This plug joins a powered exoskeleton's shank tube to its ankle joint, which loads it with 260 N along the leg and 150 N sideways at the ball, indoors; two are needed a year. Measured up from the tube's lower end, the bore is 50.8 × 25.4 mm, with 3.175 mm walls that can be a tenth too thick, and the walls have 4.5 mm holes at 15 and 51 mm, 15 mm either side of the centre line, and 10.5 mm holes on that line at 82 and 122 mm, whose M10 bolts pull with 10 kN; another part can fill the bore from 167 mm up. The joint has an M14 threaded shank that ends 74 mm from the ball's centre, and that centre must lie 55 mm below the tube's end. A 7 mm thick jam nut on the shank locks it against the plug's lower face.

The bolts at 82 and 122 mm would crush an empty tube, so the plug carries a 22 mm wide tongue up to 135 mm that supports the walls under them. It ends 32 mm short of the part above.

The body is milled from 6061-T6 flat bar to 50.1 × 24.7 mm, which still enters a tube with the thickest walls. Chamfers of 1 mm clear the tube's inside corners. A 3 mm flange seats on the tube's end. The body is necked beside it, so the fillets that the cutter leaves don't hold the tube off.

With the flange's face 52 mm from the ball, the joint's shank enters 22 mm; the M14 thread is 26 mm deep. Four M4 threads take the screws through the tube's smaller holes. A 19 × 26 mm window lightens the body between them.

The part in CadQuery (millimetres):

```python
"""Ankle plug. Takes the rod end; its tongue keeps the shin bolts from crushing the tube.
Drawn from the knee's axis: y runs up the leg, and the tube's lower end lies at y = -423."""

from math import radians, tan
import cadquery as cq

INCH = 25.4
PITCH = {2.5: 0.45, 3: 0.5, 4: 0.7, 5: 0.8, 6: 1, 7: 0.75, 8: 1.25, 10: 1.5, 12: 1.75, 14: 2}
TAP_DRILL = {3: 2.5, 4: 3.3, 5: 4.2, 6: 5, 10: 8.5, 14: 12}
CLEAR = {3: 3.4, 4: 4.5, 5: 5.5, 6: 6.6, 10: 10.5, 12: 13}


def pair(x, *ys):
    return [(s * x, y) for y in ys for s in (-1, 1)]


SHANK = 478
LINK_FACE = -20
LINK_T = 24.7
LEG_Z = LINK_FACE - LINK_T / 2
TUBE_W = 2.25 * INCH
TUBE_T = 1.25 * INCH
ANKLE_GAP, PLUG_FLANGE = 52, 3
PLUG_END = ANKLE_GAP - SHANK
TUBE_END = PLUG_END + PLUG_FLANGE
TONGUE_W = 50.1
TONGUE_CHAMFER = 1
SHIN_BOLTS_Y = (-301, -341)
PLUG_SCREWS = pair(15, -372, -408)
PLUG_TOP, PLUG_TONGUE, PLUG_RELIEF, PLUG_THREAD = -362, (22, -288), 4.5, 26
EYE_THREAD = 14


def point_of(d):
    return d / 2 / tan(radians(59))


def tapped(m, depth):
    """A blind thread, with its tap drill two pitches deeper."""
    core, end = TAP_DRILL[m], depth + 2 * PITCH[m]
    return (
        cq.Workplane("XZ")
        .polyline([(0, 0), (m / 2, 0), (m / 2, -depth), (core / 2, -depth), (core / 2, -end), (0, -end - point_of(core))])
        .close()
        .revolve(360, (0, 0), (0, 1))
    )


LINK_BACK = LINK_FACE - LINK_T
SHIN_BOLTS = [(0, y) for y in SHIN_BOLTS_Y]
TUBE_FACE, TUBE_BACK = LEG_Z + TUBE_T / 2, LEG_Z - TUBE_T / 2
PLUG_NECK, PLUG_NECK_END = TONGUE_W / 2 - PLUG_RELIEF + 0.5, TUBE_END + 7.5
PLUG_SCREW_THREAD = 10

# right half of the outline, listed upward
side, tip, top = TONGUE_W / 2, PLUG_TONGUE[0] / 2, PLUG_TONGUE[1]
plug = (
    cq.Workplane("XY", origin=(0, 0, TUBE_BACK))
    .moveTo(0, PLUG_END)
    .lineTo(TUBE_W / 2, PLUG_END)
    .lineTo(TUBE_W / 2, TUBE_END)
    .lineTo(PLUG_NECK, TUBE_END)
    .lineTo(PLUG_NECK, PLUG_NECK_END)
    .lineTo(side, TUBE_END + 12)
    .lineTo(side, PLUG_TOP - 4)
    .tangentArcPoint((side - 4, PLUG_TOP), relative=False)
    .lineTo(tip + 10, PLUG_TOP)
    .tangentArcPoint((tip, PLUG_TOP + 10), relative=False)
    .lineTo(tip, top - 8)
    .tangentArcPoint((tip - 8, top), relative=False)
    .lineTo(0, top)
    .close()
    .extrude(TUBE_T)
)

# relief at the neck
plug = plug.edges(
    cq.selectors.BoxSelector((PLUG_NECK - 1, TUBE_END - 1, LEG_Z - 1), (PLUG_NECK + 1, PLUG_NECK_END + 1, LEG_Z + 1))
).fillet(PLUG_RELIEF)
plug = plug.mirror("YZ", union=True)

# above the flange, only the link's thickness remains
for low, high in ((TUBE_BACK, LINK_BACK), (LINK_FACE, TUBE_FACE)):
    plug = plug.cut(
        cq.Workplane("XY", origin=(0, (TUBE_END + top) / 2, low))
        .rect(2 * TUBE_W, top - TUBE_END)
        .extrude(high - low)
    )

# the body's four long edges, clear of the tube's inside corners
for way in (-1, 1):
    for z, inward in ((LINK_FACE, -1), (LINK_BACK, 1)):
        x = way * side
        plug = plug.cut(
            cq.Workplane("XZ", origin=(0, PLUG_TOP, 0))
            .polyline([(x, z), (x - way * TONGUE_CHAMFER, z), (x, z + inward * TONGUE_CHAMFER)])
            .close()
            .extrude(PLUG_TOP - PLUG_NECK_END)
        )

window = cq.Workplane("XY", origin=(0, -376, LINK_BACK)).rect(19, 26).extrude(LINK_T).edges("|Z").fillet(6)
plug = plug.cut(window)

shin_bolts = (
    cq.Workplane("XY", origin=(0, 0, LINK_BACK))
    .pushPoints(SHIN_BOLTS)
    .circle(CLEAR[10] / 2)
    .extrude(LINK_T)
)
plug = plug.cut(shin_bolts)

for x, y in PLUG_SCREWS:
    plug = plug.cut(tapped(4, PLUG_SCREW_THREAD).translate((x, y, LINK_FACE)))

eye = tapped(EYE_THREAD, PLUG_THREAD).rotate((0, 0, 0), (1, 0, 0), 90)
plug = plug.cut(eye.translate((0, PLUG_END, LEG_Z)))

result = plug
```
